- Holds one corner of a 5 g flight board and keeps motor vibration, up to 750 Hz, from its gyroscope.
- Datum: shoulder of the frame's post, z = 0.
- Post: 2.8 mm across, 3.4 mm high, on a 4.8 mm shoulder.
- Clamped at z 3.4 by a 4 mm screw head or a 6.3 mm canopy foot.
- Board: 1 mm thick, underside at z 1.2. Its edge has a round notch, 4.0 mm across, with a 3.2 mm mouth. The damper goes in from the side and must not fall out before the board is mounted.
- No rattle at rest; crash knocks from any side; 0 to 40 °C.
- 200,000 a year.

The board should touch nothing hard, so the damper is a grooved sleeve that lies between it and post, shoulder and screw. Silicone stays soft over the whole temperature range, and compression moulding suits a part with a groove, since the lower flange can strip out of the tool.

Each flange is 1.4 mm thick when free and has 1.2 mm when clamped. That 0.2 mm of squeeze removes rattle. The post's height stops the screw, so its torque can't crush the rubber further.

The waist is 4.1 mm in a 4.0 mm notch. It squeezes through the 3.2 mm mouth and then stays put. The bore is 2.7 mm on a 2.8 mm post, again lightly tight. Flanges of 5.2 mm overlap the notch by 0.6 mm, except at its mouth. Top and bottom are alike, so it can't go in upside down. The outer edges are rounded by 0.5 mm.

The part in CadQuery (millimetres):

```python
"""Board damper. At its free size."""

import cadquery as cq

POST_D = 2.8
BOARD_T = 1.0
DAMPER_D = 5.2
DAMPER_WAIST = 4.0
DAMPER_FLANGE = 1.2
DAMPER_SQUEEZE, DAMPER_GRIP = 0.2, 0.1  # each flange, between the post's shoulder and what its screw holds; on the post and in the notch


def turned(points):
    """A body of revolution about z from (radius, height) corners."""
    return cq.Workplane("XZ").polyline(points).close().revolve(360, (0, 0, 0), (0, 1, 0))


flange, bore, waist = DAMPER_FLANGE + DAMPER_SQUEEZE, (POST_D - DAMPER_GRIP) / 2, (DAMPER_WAIST + DAMPER_GRIP) / 2
top = 2 * flange + BOARD_T
damper = (
    turned([(bore, 0), (DAMPER_D / 2, 0), (DAMPER_D / 2, flange), (waist, flange), (waist, top - flange), (DAMPER_D / 2, top - flange), (DAMPER_D / 2, top), (bore, top)])
    .faces("<Z or >Z")
    .edges(cq.selectors.RadiusNthSelector(-1))
    .fillet(0.5)
)

result = damper
```
